Two gear cases stand at the sides of a walking toy, pegged to its body only near the top, and this part ties their lower edges together against about 1 N of sideways load from the feet. Taking the middle of the drive shaft as datum (x forward, y sideways, z up), each case has plates at 27 to 29.2 and 35.8 to 38 mm in y, with notches at x = ±8.25 and z = −13.5: round 3.2 mm seats, open downward through a mouth of the same width that lies 1.1 mm lower and 0.45 mm further out in x. The gearbox fills the space down to z = −14 within 9 mm of the middle, with a keel 5 mm wide down to z = −14.4 from 4 to 17.5 mm on the motor's side of the shaft, the floor comes as near as z = −27, and a child snaps the part in from below by hand; 100,000 a year.

Eight notches have to be filled in one push, so the part is a single ABS moulding of round rods. Four 3 mm prongs run outward to y = 38, each through both plates of a case.

The offset mouth leaves a ledge that a prong must spring past by 0.35 mm. At the outer plate the prong is about 10 mm long from its knuckle, and the strain is about 1.5 × 3 × 0.35/10.3² = 1.5 %. At the inner plate only 1.5 mm is free, too short to spring, so a flat there clears the ledge.

Collars of 4 mm sit 0.3 mm inside each plate and hold the cases at their distance. Two diagonal rods join the ends. They lie 2.2 mm lower than the prongs, which takes them under the gearbox with 0.2 mm to spare, 1.5 mm beside its keel, and leaves about 10 mm to the floor.

The part in CadQuery (millimetres):

```python
"""Brace. Ties the lower edges of the two cases; the cross lies lower than the prongs, to pass under the gearbox."""

from math import atan2, degrees, dist
import cadquery as cq

PLAY = 0.2  # a prong is this much thinner than its seat
LEAD_IN = 0.3
CASE_Y = 32.5
PLATE_IN, PLATE_OUT = 3.3, 5.5
PLATE_MID = (PLATE_IN + PLATE_OUT) / 2
PRONG_AT, PRONG_D = (8.25, -13.5), 3
PRONG_CATCH = 0.35
ROD_D = 3
BRACE_BAR_Y, BRACE_DROP, PRONG_END, KNUCKLE = 24.8, 2.2, 38, 3.6
COLLAR_D, COLLAR_L = 4, 1


def peg(diameter, length):
    """A plain peg on z = 0, with a lead-in at its tip."""
    return cq.Workplane("XY").circle(diameter / 2).extrude(length).faces(">Z").edges().chamfer(LEAD_IN)


x, z = PRONG_AT
low = z - BRACE_DROP
knuckle = (
    cq.Workplane("XY")
    .box(KNUCKLE, KNUCKLE, BRACE_DROP + ROD_D + PLAY)
    .faces(">Z")
    .edges()
    .chamfer(KNUCKLE / 4)
)

# one corner: prong, knuckle and collars
flat = cq.Workplane("XY").box(2 * PRONG_CATCH + PLAY, PLATE_OUT - PLATE_IN + 1, PRONG_D)
corner = (
    peg(PRONG_D, PRONG_END - BRACE_BAR_Y)
    .rotate((0, 0, 0), (1, 0, 0), -90)
    .translate((x, BRACE_BAR_Y, z))
    .cut(flat.translate((x - PRONG_D / 2, CASE_Y - PLATE_MID, z)))  # a flat clears the inner plate's ledge, where the prong is too short to spring
    .union(knuckle.translate((x, BRACE_BAR_Y, low + BRACE_DROP / 2)))
)
for face in (1, -1):  # a collar inside each plate
    collar_y = CASE_Y + face * (PLATE_IN - COLLAR_L / 2 - LEAD_IN)
    corner = corner.union(
        cq.Workplane("XZ", origin=(x, collar_y, z)).circle(COLLAR_D / 2).extrude(COLLAR_L / 2, both=True)
    )

brace = corner.mirror("YZ", union=True).mirror("XZ", union=True)
for way in (1, -1):
    rod = (
        cq.Workplane("XZ")
        .circle(ROD_D / 2)
        .extrude(dist((0, 0), (x, BRACE_BAR_Y)), both=True)
        .rotate((0, 0, 0), (0, 0, 1), way * degrees(atan2(x, BRACE_BAR_Y)))
        .translate((0, 0, low))
    )
    bar = (
        cq.Workplane("YZ", origin=(0, way * BRACE_BAR_Y, low))
        .circle((ROD_D - PLAY) / 2)
        .extrude(x, both=True)
    )
    brace = brace.union(rod).union(bar)

result = brace
```
